Twice a turn, at 3,500 rpm for 7,000 hours, a 19.7 x 3 mm flexible bearing springs this gear's rim out and in by 0.18 mm, so that its 100 teeth of module 0.2032 work in a rigid gear of 102, with 20.5 mm tips and 21.2 mm roots, and carry 6.1 N m at worst to a load with a 40 mm register. From the load's face, the bearing and rigid gear lie at 8.5 to 11.5 mm, a fixed ring with a 21.4 mm bore starts at 2.1 mm, and the output ring's face is at 1.5 mm, with an O-ring 32.6 mm across its middle. On a 36.2 mm circle that ring takes eight M2 bolts from 0 degrees, four M2 screws from 22.5 degrees and two 2 mm dowels at -11.25 and 168.75 degrees; 3,000 gears a year.

The rim bends 3,500 x 60 x 7,000 x 2 = 2.9 billion times, so the walls are thin and the corners round. The gear is turned from 42CrMo4 bar that is already hardened and tempered, then toothed, thinned, shot-burnished and polished.

It is a hat: a 0.10 mm barrel, a 0.8 mm knee and a 0.11 mm diaphragm, out to a solid 1.5 mm flange. At 6.1 N m the barrel's shear is 99 MPa. The diaphragm lies flush with the flange's front, 0.6 mm from the fixed ring and clear of the load. It ends at 32.4 mm, so the O-ring's middle presses on solid flange.

The teeth, from 20.0 to 20.7 mm, are cut along the axis by ring dies, since the flange is in a hob's way. Their roots stand above the 19.9 mm barrel, where the dies run out. The dowel holes are 2.02 mm, an easy fit that still centres the flange.

CAD program (FreeCAD, mm):

```python
"""Flexspline."""

import FreeCAD as App
import Part
from FreeCAD import Vector
from math import asin, cos, degrees, radians, sin, sqrt

BODY_D = 40  # h7 pilot for the load
FRONT_Z = 11.5
FLANGE_T = 1.5
EDGE = 0.15
SPLINE_ANGLE = 18.5
CAM_ANGLE = 125  # its major axis
M2_CLEAR = 2.2
FLEX_TEETH = 100
SPLINE_TEETH = FLEX_TEETH + 2
RATIO = FLEX_TEETH / (SPLINE_TEETH - FLEX_TEETH)
PITCH_D = 20.32  # size 8 is 0.8 inch: module 0.2032
PRESSURE_ANGLE = 12  # of the tangent
FLEX_TOOTH_T, FLEX_ARC_R = 0.3, 0.4  # thickness on the pitch circle, and the arc from there to the tip
FLEX_TIP_D, FLEX_ROOT_D = 20.7, 20
TIP_ROOM = 0.02  # the dies clear the flexspline's turned tips
FLEX_PHASE = SPLINE_ANGLE - (CAM_ANGLE - SPLINE_ANGLE) / RATIO  # teeth face gaps on the major axis
FLEX_BORE = 19.7
FLEX_MOUTH_Z = 11.3
MOUTH_EDGE = 0.08  # with the race's edge it leads the oval in
BARREL_WALL = 0.1
DIAPHRAGM_T = 0.11  # +-0.01; it lies flush with the flange's front face, clear of the load's flange
DIAPHRAGM_D = 32.4
DIAPHRAGM_ROOT_R = 0.5
KNEE_R = 0.8  # between barrel and diaphragm
TOOTH_RUN_OUT = 0.8
DOWELS, DOWEL_ANGLE = 2, -11.25
DOWEL_EASY = 2.02
DOWEL_SINK = 2.3
SPLINE_W = 3
SPLINE_Z = FRONT_Z - SPLINE_W
BARREL_WAY_D = 21.4  # room for the flexing barrel
BOLTS = 8
SCREWS = 4
HALF_STEP = 180 / BOLTS
RING_PCD = 36.2


def polar(r, angle):
    return r * cos(radians(angle)), r * sin(radians(angle))


def spaced(count, start=0):
    return [start + 360 * k / count for k in range(count)]


def turned(*corners, fillets=None):
    """Half the section of a turned piece, from corners (diameter, z) or (diameter, z, chamfer); fillets maps corners to radii."""
    points = [Vector(d / 2, 0, z) for d, z, *_ in corners]
    pieces = []
    for k, (d, z, *size) in enumerate(corners):
        point = points[k]
        before = (points[k - 1] - point).normalize()
        after = (points[(k + 1) % len(points)] - point).normalize()
        radius = (fillets or {}).get((d, z))
        if size:
            pieces.append([point + before * size[0], point + after * size[0]])
        elif radius:  # the filleted corners are square
            middle = point + (before + after) * (radius * (1 - sqrt(0.5)))
            pieces.append([point + before * radius, middle, point + after * radius])
        else:
            pieces.append([point])

    edges = []
    for piece, following in zip(pieces, pieces[1:] + pieces[:1]):
        if len(piece) == 2:
            edges.append(Part.LineSegment(*piece).toShape())
        elif len(piece) == 3:
            edges.append(Part.Arc(*piece).toShape())
        edges.append(Part.LineSegment(piece[-1], following[0]).toShape())
    return Part.Face(Part.Wire(edges))


def tooth_form(count, pitch_d, thickness, root_d, tip_d, arc_r, start):
    """Nine points a tooth: foot, pitch point, middle and end of the tip's arc, the same down the other flank, and the root."""
    side = 1 if tip_d > root_d else -1

    def normal(angle):
        return Vector(side * sin(radians(angle)), cos(radians(angle)), 0)

    pitch, across, gap = Vector(pitch_d / 2, thickness / 2, 0), normal(PRESSURE_ANGLE), Vector(*polar(1, 180 / count), 0)
    centre, root = pitch - across * arc_r, gap * (root_d / 2)
    tip_angle = degrees(asin(side * (tip_d / 2 - centre.x) / arc_r))
    root_r = (root - pitch).dot(across) / (1 - side * gap.dot(across))
    flank = [root + (gap * side - across) * root_r, pitch,
             centre + normal((PRESSURE_ANGLE + tip_angle) / 2) * arc_r, centre + normal(tip_angle) * arc_r]
    tooth = [Vector(point.x, -point.y, 0) for point in flank] + flank[::-1] + [root]
    return [[App.Rotation(Vector(0, 0, 1), angle).multVec(point) for point in tooth] for angle in spaced(count, start)]


def flexspline_teeth():
    return tooth_form(FLEX_TEETH, PITCH_D, FLEX_TOOTH_T, FLEX_ROOT_D, FLEX_TIP_D + 2 * TIP_ROOM, FLEX_ARC_R, FLEX_PHASE)


def tooth_edges(teeth):
    for tooth, following in zip(teeth, teeth[1:] + teeth[:1]):
        points = tooth + following[:1]
        for k in (0, 3, 6):
            yield Part.LineSegment(*points[k:k + 2]).toShape()
            yield Part.Arc(*points[k + 1:k + 4]).toShape()


def toothed_disc(teeth):
    return Part.Face(Part.Wire(list(tooth_edges(teeth))))


# Round, as it is cut; in use the flexible bearing springs its rim oval, 0.18 out and in
barrel = FLEX_BORE + 2 * BARREL_WALL
back = FLANGE_T - DIAPHRAGM_T
hat = turned(
    (DIAPHRAGM_D, 0, EDGE), (BODY_D, 0, EDGE), (BODY_D, FLANGE_T, EDGE), (barrel, FLANGE_T),
    (barrel, SPLINE_Z - TOOTH_RUN_OUT), (FLEX_TIP_D, SPLINE_Z), (FLEX_TIP_D, FLEX_MOUTH_Z),
    (FLEX_BORE, FLEX_MOUTH_Z, MOUTH_EDGE), (FLEX_BORE, back), (DIAPHRAGM_D, back),
    fillets={(barrel, FLANGE_T): KNEE_R, (FLEX_BORE, back): KNEE_R + BARREL_WALL,
             (DIAPHRAGM_D, back): DIAPHRAGM_ROOT_R}).revolve(Vector(0, 0, 0), Vector(0, 0, 1), 360)

holes = []
for count, start in ((BOLTS, 0), (SCREWS, HALF_STEP)):
    for angle in spaced(count, start):
        holes.append(Part.makeCylinder(M2_CLEAR / 2, FLANGE_T, Vector(*polar(RING_PCD / 2, angle), 0)))
for angle in spaced(DOWELS, DOWEL_ANGLE):
    x, y = polar(RING_PCD / 2, angle)
    holes.append(Part.makeCylinder(DOWEL_EASY / 2, FLANGE_T, Vector(x, y, 0)))
    holes.append(Part.makeCone(DOWEL_SINK / 2, 0, DOWEL_SINK / 2, Vector(x, y, FLANGE_T), Vector(0, 0, -1)))
hat = hat.cut(holes)

teeth_z, teeth_w = SPLINE_Z - TOOTH_RUN_OUT, SPLINE_W + TOOTH_RUN_OUT
toothed = toothed_disc(flexspline_teeth()).extrude(Vector(0, 0, teeth_w))
toothed.translate(Vector(0, 0, teeth_z))
gaps = Part.makeCylinder(BARREL_WAY_D / 2, teeth_w, Vector(0, 0, teeth_z)).cut(toothed)
hat = hat.cut(gaps)

result = hat
Part.show(result)
```
